A robot's battery needs a seat that keeps it from sliding. A separate bar holds it down from above.

1. Battery: 12.5 kg, 240 x 140 mm at the base, sharp lower edges, lifted in and out from above.
2. It stands on the robot's 4 mm steel floor, over a window of 210 x 110 mm that shares its middle. The seat must close this window against dirt and become part of the steel chassis.
3. Room from the battery's middle: 74 mm to the rear, where the floor starts to bend up, 76 mm to the front, and 161 mm to each side.
4. Loads: the battery's weight, and 3 g sideways or lengthwise in a collision.
5. Indoor use, dry.
6. 60 a year.

Since it becomes part of a steel chassis, the tray is S235 too, so it can be welded to the floor round the window and coated with the rest. It is 1.5 mm sheet, laser-cut, with four lips folded up. The corners are left open, which saves corner welds.

The lips stand 2 mm off the battery. The inside bend takes 1.5 mm of that, so the sharp lower edge stands on flat sheet with 0.5 mm to spare and doesn't ride up the bend. Outside, the tray is 147 mm long, 73.5 mm to the rear of the middle, just inside the 74 mm available.

The lips end 25 mm above the tray's underside. In a collision the battery pushes with 12.5 x 9.81 x 3 = 368 N. On a short lip, at its top edge, that gives 368 x 23.5 / (133.5 x 1.5² / 6) = 173 MPa, below the 235 MPa yield. The long lips see less.

The model, in FreeCAD:

```python
"""Battery tray."""

import FreeCAD as App
import Part
from FreeCAD import Vector

THIN_T = 1.5  # thickness of the steel sheet
BATTERY = (240, 140, 220)
BATTERY_PLAY = 0.5
BATTERY_LIP = 25
UP = Vector(0, 0, 1)


def rounded(width, length, bottom, top, radius):
    """A block along Y, centred on the Z axis, with its two long bottom edges rounded."""
    block = Part.makeBox(width, length, top - bottom, Vector(-width / 2, -length / 2, bottom))
    edges = [
        e for e in block.Edges
        if abs(e.CenterOfMass.y) < 1e-6 and abs(e.CenterOfMass.z - bottom) < 1e-6
        and abs(e.CenterOfMass.x) > 1e-6
    ]
    return block.makeFillet(radius, edges)


def bent(half_width, half_length):
    """A sheet along Y that is bent up at right angles, half_width is to the middle of its walls."""
    width = 2 * half_width + THIN_T
    length = 2 * half_length
    outside = rounded(width, length, 0, BATTERY_LIP, 2 * THIN_T)
    inside = rounded(width - 2 * THIN_T, length + 2, THIN_T, BATTERY_LIP + 1, THIN_T)
    return outside.cut(inside)


mid = THIN_T / 2
x, y = (size / 2 + BATTERY_PLAY + THIN_T + mid for size in BATTERY[:2])
tray = bent(x, y - 4 * THIN_T)
tray = tray.fuse(bent(y, x - 4 * THIN_T).rotated(Vector(0, 0, 0), UP, 90)).removeSplitter()

result = tray
Part.show(result)
```
